This cover closes the top of a 32 mm air cylinder whose 20 mm rod stops pallets, and it holds the rod's guide. Heights are from its seat, a 44.6 mm square nest, 7 deep with R3.2 corners. Below lie a 32.1 bore to -12, then the 32 cylinder bore; the chamber's roof must be at -20. Four M6 threads lie on a 34 square. The cover houses a bush 20 x 23 x 30, a rod seal for a groove 26 x 4, and an anti-turn strip 6.8 wide and 5 thick, its near face 7.6 from the axis, with two M3 screws 22 apart. The rod's flat comes down to +2.9 and must not reach the seal; the lowered tip is at +47. A 3,200 N side blow at +62 loads the bush with 6.3 kN. Air is 10 bar, 15 at proof, in a dusty hall. 1,500 a year.

The bores, spigot and boss share one axis, so I turn the cover from 6061 bar, then mill the square, slot and holes and paint it. The 44 mm square is 16 thick. The piston steadies the rod's lower end in the cylinder, so the cover feels only the bush's 6.3 kN, at +13. That tilts it about its seat with 6,300 x 13 = 82 N m, about 1.05 kN on each far M6 screw. If the seat slips and the spigot takes the side load, near -15, it is 6,300 x 28 = 176 N m and 2.3 kN.

The spigot reaches the roof at -20 and carries an O-ring groove near its end. The seal groove lies from -6 to -2, nearly 5 mm below the flat's lowest point. The bush sits directly above it, pressed in from below up to a lip that closes the boss round the rod.

The boss is 36 across and 18 high, which leaves 6.5 mm of wall round the bush. Its top, at +34, is 13 below the lowered tip. A 7 x 5 slot across it takes the strip. The M3 threads leave only 0.9 mm to the boss's outside, a weak spot.

CAD program (build123d, mm):

```python
"""Rod cover 32.

The cover is built with its spigot's lower end at z = 0, so its seat is at z = 20.
Names that end in _z are heights above the cylinder's foot, where the seat is at 78.
"""

from dataclasses import dataclass
from math import pi, radians, tan
from build123d import *

fit = 0.04
pilot_play = 0.07
chrome = 0.02  # a side; a rod's running length is drawn as ground, before its plating
lead = 0.5  # lead-in chamfer
edge = 0.3  # broken edge
ramp = 0.4  # radial rise of the 1 mm lead-in that a seal passes
point_angle = 140
cord_groove_w = 2
cord_groove_depth = 1.2
pad_t = 2.5
pad_sink = 1
pad_proud = pad_t - pad_sink
stem_pilot, stem_gap = 2, 0.5  # the rod's stem centres the spacer and stops short of its web
rod_room = 0.4  # a cover's bore beside the bush, over the rod
coarse = {3: 0.5, 4: 0.7, 5: 0.8, 6: 1, 8: 1.25, 10: 1.5}
clearance = {3: 3.4, 4: 4.5, 5: 5.5, 6: 6.6, 8: 9, 10: 11}
DOWN = Vector(0, 0, -1)


@dataclass(frozen=True)
class Size:
    """The sizes of a cylinder and its moving parts."""

    bore: int
    stroke: int
    raised: int
    rod: int
    tip_z: float  # rod down
    tip_chamfer: tuple  # radial, along
    floor_z: float  # floor of the lower chamber
    stem: int
    bolt: tuple  # thread, length
    bolt_seat: tuple  # diameter, depth
    piston_d: float
    piston_h: float
    seal_groove: tuple  # root diameter, width
    spacer_h: float
    magnet: tuple  # outside, inside, width
    band: tuple  # wear ring: thickness, width
    pad: tuple  # outside, inside
    bush: tuple  # outside, length
    bush_z: float
    gland: tuple  # rod seal groove: diameter, width
    gland_z: float
    pallet_kg: int
    blow_n: int
    washer: float = 0  # thickness, under the piston screw
    magnet_grade: tuple = ("ferrite", 0.0036)  # plastic-bonded; grams per mm3

    @property
    def roof_z(self):
        return self.floor_z + 2 * pad_proud + self.spacer_h + self.piston_h + self.stroke

    @property
    def spacer_z(self):
        return self.floor_z + pad_proud + self.raised

    @property
    def piston_z(self):
        return self.spacer_z + self.spacer_h

    @property
    def shoulder_z(self):
        return self.piston_z + self.piston_h - pad_sink

    @property
    def ground_d(self):
        return self.rod - fit - 2 * chrome

    @property
    def rod_length(self):
        return self.tip_z + self.raised - self.shoulder_z

    @property
    def stem_length(self):
        return self.piston_h - pad_sink + stem_pilot - stem_gap

    def push(self, mpa):
        return round(mpa * pi / 4 * self.bore**2)


S32 = Size(bore=32, stroke=20, raised=0, rod=20, tip_z=125, tip_chamfer=(1, 1.7), pallet_kg=25, blow_n=3200,
           floor_z=14, stem=12, bolt=(8, 16), bolt_seat=(14, 8), piston_d=31, piston_h=8, seal_groove=(24, 3.5),
           spacer_h=13, magnet=(29.5, 20, 5), band=(1.5, 4.5), pad=(29, 23), bush=(23, 30), bush_z=76, gland=(26, 4), gland_z=72)


@dataclass
class Drilled:
    """A hole from `at` along `way`; depth is that of the full diameter. thread: major diameter, pitch, depth."""

    at: Vector
    way: Vector
    d: float
    depth: float
    thread: tuple = None
    flat: bool = False
    reamed: bool = False

    def __post_init__(self):
        self.at = Vector(self.at)


def tapped(at, way, m, length, depth=None, flat=False):
    pitch = coarse[m]
    return Drilled(at, way, round(m - pitch, 1), depth or length + 3 * pitch, (m, pitch, length), flat)


def corners(x, y):
    return [(x / 2, y / 2), (-x / 2, y / 2), (-x / 2, -y / 2), (x / 2, -y / 2)]


spigot_groove = 2.5  # O-ring groove above the end of a cover's spigot
barrel_h = 66
tie_pitch = 34
flange32_h = 19
nest_depth = 7
cover32_w, cover32_h, cover32_corner, boss32_d, boss32_h, boss32_blend = 44, 16, 2.5, 36, 18, 1
key_y = 7.5
key_w = 7
key_h = 5
key_screw_pitch = 22
cover32_z = barrel_h + flange32_h - nest_depth
boss32_top_z = cover32_z + cover32_h + boss32_h
tie_places = corners(tie_pitch, tie_pitch)
key_places = [(k * key_screw_pitch / 2, key_y + key_w / 2) for k in (-1, 1)]
cover32_base, cover32_top = cover32_z - S32.roof_z, boss32_top_z - S32.roof_z
cover32_holes = [
    *[Drilled((x, y, cover32_base + cover32_h), DOWN, clearance[6], cover32_h + lead) for x, y in tie_places],
    *[tapped((x, y, cover32_top - key_h), DOWN, 3, 7.5) for x, y in key_places],
]


def half_section(points):
    """The sketch of a turned piece, from (diameter, height) corners."""
    with BuildSketch(Plane.XZ) as sketch:
        Polygon(*[(d / 2, z) for d, z in points], align=None)
    return sketch.sketch


def groove(d, root, z, width):
    """Corners of a groove in a diameter, going up."""
    return [(d, z), (root, z), (root, z + width), (d, z + width)]


def cord_groove(seat, z):
    return groove(seat - pilot_play, seat - 2 * cord_groove_depth, z, cord_groove_w)


def cutters(holes):
    """The room that each drilled hole takes."""
    rooms = []
    for hole in holes:
        tip = 0 if hole.flat else hole.d / 2 / tan(radians(point_angle / 2))
        mouth = [(hole.thread[0], 0), (hole.thread[0], hole.thread[2]), (hole.d, hole.thread[2])] if hole.thread else [(hole.d, 0)]
        with BuildPart() as room:
            revolve(half_section([(0, 0), *mouth, (hole.d, hole.depth), (0, hole.depth + tip)]))
        rooms.append(room.part.moved(Plane(hole.at, z_dir=hole.way).location))
    return rooms


def cover32_outline():
    with BuildSketch() as sketch:
        Rectangle(cover32_w, cover32_w)
        chamfer(sketch.vertices(), cover32_corner)
    return sketch.sketch


def cover32_spigot():
    pilot = S32.bore - pilot_play
    return [(pilot - 2 * ramp, 0), (pilot, 1), *cord_groove(S32.bore, spigot_groove), (pilot, cover32_base)]


def cover32_inside():
    """The bush is pressed in from below, up to a lip that closes the boss round the rod; the seal's groove lies under it."""
    free, bush, stop = S32.rod + rod_room, S32.bush[0], S32.bush_z + S32.bush[1] - S32.roof_z
    gland = groove(bush, S32.gland[0], S32.gland_z - S32.roof_z, S32.gland[1])
    return [(bush + 2 * edge, 0), (bush, edge), *gland, (bush, stop), (free, stop), (free, cover32_top - lead), (free + 2 * lead, cover32_top)]


shoulder = cover32_base + cover32_h
with BuildPart() as piece:
    extrude(Plane.XY.offset(cover32_base) * cover32_outline(), amount=cover32_h)
    chamfer(piece.edges().group_by(Axis.Z)[-1], edge)
    with BuildSketch(Plane.XY.offset(shoulder)):
        Circle(boss32_d / 2)
    extrude(amount=boss32_h)
    fillet(piece.edges().filter_by(GeomType.CIRCLE).sort_by(Axis.Z)[0], boss32_blend)
    chamfer(piece.edges().sort_by(Axis.Z)[-1], lead)
    revolve(half_section([(0, 0), *cover32_spigot(), (0, cover32_base)]))
    revolve(half_section([(0, 0), *cover32_inside(), (0, cover32_top)]), mode=Mode.SUBTRACT)
    with Locations((0, key_y, cover32_top)):  # slot for the key
        Box(boss32_d, key_w, key_h, align=(Align.CENTER, Align.MIN, Align.MAX), mode=Mode.SUBTRACT)
    add(cutters(cover32_holes), mode=Mode.SUBTRACT)

result = piece.part
```
